- Keeps a motor coil's wire off the steel of its slot.
- The slot is 90 mm long. Measured from the motor's axis, it runs from shoulders at 21 mm, where it is 4.0 mm wide, to a floor at 34.5 mm, where it is 11.2 mm wide. Floor corners have 1 mm radii; shoulder corners 0.25 mm.
- Wire is wound in under tension after this part is in place; a wedge then closes the narrow end.
- Windings run from a 400 V inverter. Creepage from wire to steel: 3 mm past each end of the slot.
- End insulators leave the slot's outline open.
- Up to 110 °C, soaked in varnish.
- 48,000 a year.

Every tenth of thickness costs wire, so I use 0.25 mm PET film, cut flat on a steel-rule die and creased hot. PET stands the 110 °C winding.

It folds into a trough that follows the floor and both flanks with 0.05 mm of play, so it slides in from the end. The bends have the slot's own 1 mm radius and lie in its corners instead of bridging them. The legs stop at 21.3 mm from the axis, just clear of the rounded shoulders, which leaves the mouth open for winding and gives the wedge two edges to lap.

The length is 96 mm: the slot's 90 and 3 mm of creepage at each end.

CAD program (CadQuery, mm):

```python
"""Slot liner."""

import math
import cadquery as cq

SLOTS = 12
STACK_L = 90
TOOTH_W = 7
SLOT_NEAR, SLOT_FAR = 21, 34.5  # axis to the slot's shoulders and to its floor
SLOT_R = 1
PUNCH_R = 0.25
LINER_T, LINER_PLAY = 0.25, 0.05
CREEPAGE = 3  # from the wire over any insulation to the iron, at least
LINER_OVER = CREEPAGE  # past each end of the stack
LINER_L = STACK_L + 2 * LINER_OVER
HALF_SLOT = math.radians(180 / SLOTS)
TAN_HALF_SLOT = math.tan(HALF_SLOT)
COS_HALF_SLOT = math.cos(HALF_SLOT)


def slot_half_width(along):
    """Half the width of a stator slot, so far from the axis: its flanks are those of two parallel teeth."""
    return along * TAN_HALF_SLOT - TOOTH_W / 2 / COS_HALF_SLOT


def liner_corners():
    """The outside of a slot liner, from one lip round the slot's floor to the other."""
    side = [(along, slot_half_width(along) - LINER_PLAY / COS_HALF_SLOT) for along in (SLOT_NEAR + PUNCH_R + LINER_PLAY, SLOT_FAR - LINER_PLAY)]
    return [(x, -y) for x, y in side] + side[::-1]


def liner_inner_corners():
    """The inside of a slot liner, the other way round; its lips are square to the flanks."""
    lip_x, lip_y = liner_corners()[-1]
    floor_x = SLOT_FAR - LINER_PLAY - LINER_T
    side = [
        (lip_x + LINER_T * math.sin(HALF_SLOT), lip_y - LINER_T * COS_HALF_SLOT),
        (floor_x, slot_half_width(floor_x) - (LINER_PLAY + LINER_T) / COS_HALF_SLOT),
    ]
    return side + [(x, -y) for x, y in side[::-1]]


liner = (
    cq.Workplane("XY")
    .polyline(liner_corners() + liner_inner_corners())
    .close()
    .extrude(LINER_L)
)
# the floor's corners, inside and then outside
liner = liner.edges("|Z").edges(">>X[-2]").fillet(SLOT_R - LINER_T)
liner = liner.edges("|Z").edges(">X").fillet(SLOT_R)

result = liner
```
